- Keeps a screw from touching a torch sensor that may carry welding voltage, while the screw clamps that sensor to a robot's steel tool flange.
- Four per robot, so 6,000 a year.
- Stack, from the flange outward: an insulating web 5 mm thick, then the sensor's aluminium flange, 5 mm. Both have 7 mm holes in line.
- Screw: M5 x 20, tightened to 7 N m. It must enter the steel by at least 5 mm.
- Under its head: a steel washer, 15 mm across and 2 mm thick, which must not touch the sensor either.
- Heat from a 350 A torch; vibration.

Two gaps need closing: round the screw's shank, and under its washer. One collared bush does both.

At 7 N m an M5 screw pulls about 7 kN. Spread by the washer over the collar, that is roughly 50 MPa, lasting and warm. Nylon would creep and let the joint go slack, so I choose phenolic laminate, turned and parted from rod.

The collar is 16 mm across, 0.5 mm beyond the washer all round, and 2 mm thick. With the washer it leaves the screw 6 mm in the steel. The shank is 6.9 mm outside and 5.2 mm inside. Its total length of 11.5 mm stops 0.5 mm short of the flange, so the clamping force goes through the sensor and the web, never down the thin shank.

The part in build123d (millimetres):

```python
"""Insulating bush. z starts at the collar's face under the washer and runs inward, toward the tool flange."""

import math
from build123d import *

CUT = Mode.SUBTRACT
WAYS = {"+X": Vector(1, 0, 0), "-X": Vector(-1, 0, 0), "+Y": Vector(0, 1, 0), "-Y": Vector(0, -1, 0), "+Z": Vector(0, 0, 1), "-Z": Vector(0, 0, -1)}


def oblong(u0, u1, v0, v1, radius=0):
    """Outlines are lists of corners (u, v, radius)."""
    return [(u0, v0, radius), (u1, v0, radius), (u1, v1, radius), (u0, v1, radius)]


LEAD_IN = 0.6
SPIGOT_REACH = 125
INSULATOR_WEB, SENSOR_FLANGE, BUSH_COLLAR = 5, 5, 2
BUSH_COLLAR_D = 16
BUSH_TOP, BUSH_HOLE = INSULATOR_WEB + SENSOR_FLANGE + BUSH_COLLAR, 7
BUSH_LENGTH = BUSH_TOP - 0.5  # through the sensor's flange and into the insulating web, 0.5 short of the tool flange
BUSH = ([(BUSH_COLLAR_D, 0), (BUSH_COLLAR_D, BUSH_COLLAR), (BUSH_HOLE - 0.1, BUSH_COLLAR), (BUSH_HOLE - 0.1, BUSH_LENGTH, 0.3)], [(5.2, 0), (5.2, BUSH_LENGTH)])


def spot(way, at, u=0, v=0):
    return Vector({"X": (at, u, v), "Y": (u, at, v), "Z": (u, v, at)}[way[1]])


def facing(way, at, u=0, v=0, turn=0):
    """A place whose z points along way and whose x points along u."""
    return Plane(spot(way, at, u, v), x_dir=spot(way, 0, 1, 0), z_dir=WAYS[way]).location * Rot(0, 0, turn)


def corner_points(outline):
    """For each corner of an outline: its point, or the start, middle and end of its arc."""
    for before, (u, v, radius), after in zip([outline[-1], *outline], outline, [*outline[1:], outline[0]]):
        corner = Vector(u, v)
        a, b = (Vector(*before[:2]) - corner).normalized(), (Vector(*after[:2]) - corner).normalized()
        half = math.acos(max(a.dot(b), -1)) / 2
        leg = radius / math.tan(half)
        yield [corner + a * leg, corner + (a + b).normalized() * (radius / math.sin(half) - radius), corner + b * leg] if radius else [corner]


def sketch(way, at, outline):
    """The face inside an outline, looking along way."""
    corners = [[spot(way, at, p.X, p.Y) for p in corner] for corner in corner_points(outline)]
    edges = []
    for corner, following in zip(corners, [*corners[1:], corners[0]]):
        edges += [Edge.make_three_point_arc(*corner)] if len(corner) == 3 else []
        edges.append(Edge.make_line(corner[-1], following[0]))
    face = Face(Wire(edges))
    return face if face.normal_at().dot(WAYS[way]) > 0 else -face


def disc(way, at, d, u=0, v=0):
    return Face(Wire.make_circle(d / 2, Plane(facing(way, at, u, v))))


def turned_sides(profile):
    """The outside and the inside of a turned piece as (radius, z), with their chamfers."""
    outside, inside = profile
    loop = [*outside, *inside[::-1]]
    corners = []
    for before, (d, z, *bevel), after in zip([loop[-1], *loop], loop, [*loop[1:], loop[0]]):
        corner = Vector(d / 2, z)
        ends = [corner + (Vector(n[0] / 2, n[1]) - corner).normalized() * bevel[0] for n in (before, after)] if bevel else [corner]
        corners.append([(p.X, p.Y) for p in ends])
    return sum(corners[:len(outside)], []), sum(corners[len(outside):], [])[::-1]


def half_section(outside, inside=None):
    """The sketch that is revolved about Z."""
    outer, inner = turned_sides((outside, inside or [(0, outside[0][1]), (0, outside[-1][1])]))
    return sketch("-Y", 0, [(r, z, 0) for r, z in outer + inner[::-1]])


def cutters(cut):
    """The solids that a feature takes away."""
    way = WAYS[cut.way]
    rise = cut.rise if cut.kind in ("bore", "sink", "spigot") else 0
    top, down = cut.at + rise * sum(way), way * -(cut.depth + rise)
    if cut.kind == "face":
        (u0, v0), (u1, v1) = cut.spots
        return [Solid.extrude(sketch(cut.way, cut.at, oblong(u0, u1, v0, v1, cut.d / 2)), way * cut.rise)]
    if cut.kind == "spigot":
        return [Solid.extrude(Face(disc(cut.way, top, 2 * SPIGOT_REACH).wire(), [disc(cut.way, top, cut.d).wire()]), down)]
    if cut.kind == "seat":
        seat = Solid.revolve(half_section([(cut.d, -cut.depth), (cut.d, -LEAD_IN), (cut.d + 2 * LEAD_IN, 0)]), 360, Axis.Z)
        return [facing(cut.way, cut.at, *s) * seat for s in cut.spots]
    return [Solid.extrude(disc(cut.way, top, cut.d, *s), down) for s in cut.spots]


def machine(cuts):
    """Cuts a table of features into the part that is being built: faces, then bores, seats and holes."""
    for face in (cut for cut in cuts.values() if cut.kind == "face"):
        add(cutters(face), mode=CUT, clean=False)
    for kinds in (("bore", "spigot"), ("seat", "sink"), ("drill", "ream", "tap")):
        if solids := [solid for cut in cuts.values() if cut.kind in kinds for solid in cutters(cut)]:
            add(solids, mode=CUT, clean=False)


profile = BUSH
cuts = None

with BuildPart() as piece:
    revolve(half_section(*profile), Axis.Z)
    machine(cuts or {})

result = piece.part
```
